A drone's spray tank has a blow-moulded HDPE neck, whose rim is too rough to seal on. This part gives the neck a sealing face and holds the lid.

Heights are from the neck's rim, along its axis.

- Neck: 108 mm outside, 102 mm inside. Space outside it is free for 19 mm below the rim.
- Lid: carries a foam ring, 100 x 110 mm and 3 mm thick, on a seat that stands 6 mm above the rim when closed. The foam should then be squeezed to about 2 mm.
- Four claws on the lid, each 12 mm wide at 60.3 mm radius, pull from below. Their sloping faces lie about 0.5 to 1 mm above the rim when closed, with a lead of 20 mm a turn.
- The lid's skirt has an inside radius of 63.2 mm.
- It closes by 45° and must stop there.
- Clear opening: at least 85 mm.
- Permanent, leak-tight joint to the tank; 40,000 a year.

Blow moulding cannot give a flat sealing face or accurate threads, so this ring is injection moulded and then welded onto the rim. It has to be HDPE like the neck, or it would not weld.

The top is 4 mm thick. Its face stands 4 mm above the rim, which leaves the foam 2 mm. The opening is 98 mm, and the face runs from 49 to 60 mm radius, so the whole foam ring lands on it. A skirt reaches 17 mm down round the neck, with more than 2 mm of space for the neck's uneven wall.

Four lugs reach out to 63 mm radius, just inside the lid's skirt, and overlap the claws by 2.7 mm. Their undersides slope at the 20 mm lead and are 23 mm long, so the claws run under them for about the last 22° of the turn, which draws the lid down by 1.2 mm. Squeezing the foam from 3 to 2 mm takes 1 mm of that. A short tooth at the end of each lug stops the claw. Four short threads close faster than a full one and are easy to rinse.

The part in CadQuery (millimetres):

```python
"""Filler collar. Welded on the neck's rim, which is at z = 30. Each lug is a piece of thread with a stop at its end."""

import math
import cadquery as cq

FILLER_D = 108
FILLER_HIGH = 30
COLLAR_FACE = 34
LID_RIM = 27
LUG_Z = 30.5
LID_LEAD = 20


def spun(profile):
    """A solid of revolution about z from corners (radius, z)."""
    solid = cq.Workplane("XZ").polyline(profile).close().revolve(360, (0, 0, 0), (0, 1, 0))
    return solid.rotate((0, 0, 0), (0, 0, 1), 37)


def lug_slope():
    return LID_LEAD / (math.pi * (FILLER_D + 14))


r = FILLER_D / 2
lug = (
    cq.Workplane("YZ")
    .polyline([(17, COLLAR_FACE), (16.9, LUG_Z + 22.9 * lug_slope()), (-6, LUG_Z), (-6.1, LID_RIM + 1), (-9.4, LID_RIM + 1), (-9.6, COLLAR_FACE)])
    .close()
    .extrude(r + 10)
)
part = spun([(r + 2.6, 13), (r + 5.4, 13), (r + 6, COLLAR_FACE), (r - 5, COLLAR_FACE), (r - 4.9, FILLER_HIGH), (r + 2.2, FILLER_HIGH)])
rim = spun([(r + 4, LID_RIM), (r + 8.8, LID_RIM), (r + 9, COLLAR_FACE), (r + 4, COLLAR_FACE)])
for k in range(4):
    part = part.union(rim.intersect(lug.rotate((0, 0, 0), (0, 0, 1), 90 * k)))

result = part
```
